- Turns a pushrod's travel into the swing of a foam control surface, on both ailerons and the rudder of a light airplane: 15 a year.
- Datum: the hinge axis, in the surface's outer face. X runs aft, Y away from the face, in mm.
- The surface is 9 thick, of soft EPP foam of 30 kg/m³, and may be slit. Hinge tape 0.05 thick covers its face to X 9.5.
- The pushrod comes from ahead and ends in a 0.8 wire, which hooks through this piece and must turn freely.
- The rudder is the worst case. Its servo arm is 13 long and may swing 55° each way, and the rudder must reach 45° each way with equal travel.
- The servo can turn its arm with 0.16 N m.

The rudder sets the lever. The arm moves the rod by up to 13 × sin 55° = 10.6 mm, so the lever may be at most 10.6 / sin 45° = 15 mm. I take 14 mm, which needs 50° of servo swing. The hole stands straight over the hinge axis, so that both directions are equal.

With the rudder straight, the rod then pulls with 0.16 / 0.013 = 12 N. At 45° the servo arm has swung 50°, its lever is only 13 × cos 50° = 8.4 mm and the force 0.16 / 0.0084 = 19 N, and the soft foam is what has to hold it. A tab 37 mm long and 5 mm deep is glued into a slit. The worst case is a push at full swing with the horn leaning aft: 13.4 N along the face and 13.4 N out of it, 16.5 and 29.5 mm off the tab's middle, make a moment of 0.62 N m. Force and moment shear the tab's sides by up to 0.31 MPa, at its front end; a 20 mm tab would see over two and a half times that. Such foam tears at about 0.4 MPa in tension, and may give sooner in shear, so the margin is thin: load one horn, glued into scrap foam, with 19 N in that direction before the first flight. The tab starts 11 mm behind the hinge, clear of the tape, and the horn's front foot is raised 0.05 mm to lie on it.

Plywood of 1.5 mm takes glue and bears the wire with 19 / (0.8 × 1.5) = 16 MPa. It is laser-cut, with a 1.1 mm hole for the wire.

The part in CadQuery (millimetres):

```python
"""Control horn."""

import cadquery as cq

tape_t = 0.05
ply = 1.5
horn_h, horn_hole, horn_sunk = 14, 1.1, 5
horn_l = 54
horn_tab = (11, 6)              # from the hinge, and from the horn's tail


def plate(corners, thickness):
    body = cq.Workplane("XY").polyline([c[:2] for c in corners]).close().extrude(thickness)
    for x, y, radius in (c for c in corners if len(c) == 3):
        corner = cq.selectors.NearestToPointSelector((x, y, thickness / 2))
        body = body.edges("|Z").edges(corner).fillet(radius)
    return body


length = horn_l

front, back = horn_tab[0], length - horn_tab[1]
corners = [(5, tape_t), (front, tape_t), (front, -horn_sunk), (back, -horn_sunk), (back, 0), (length, 0), (length, 1.5), (17, 4, 10), (0, horn_h + 3.5, 2), (-3.5, horn_h, 2)]
horn = (
    plate(corners, ply)
    .faces(">Z")
    .workplane(origin=(0, horn_h, 0))
    .hole(horn_hole)
)

result = horn
```
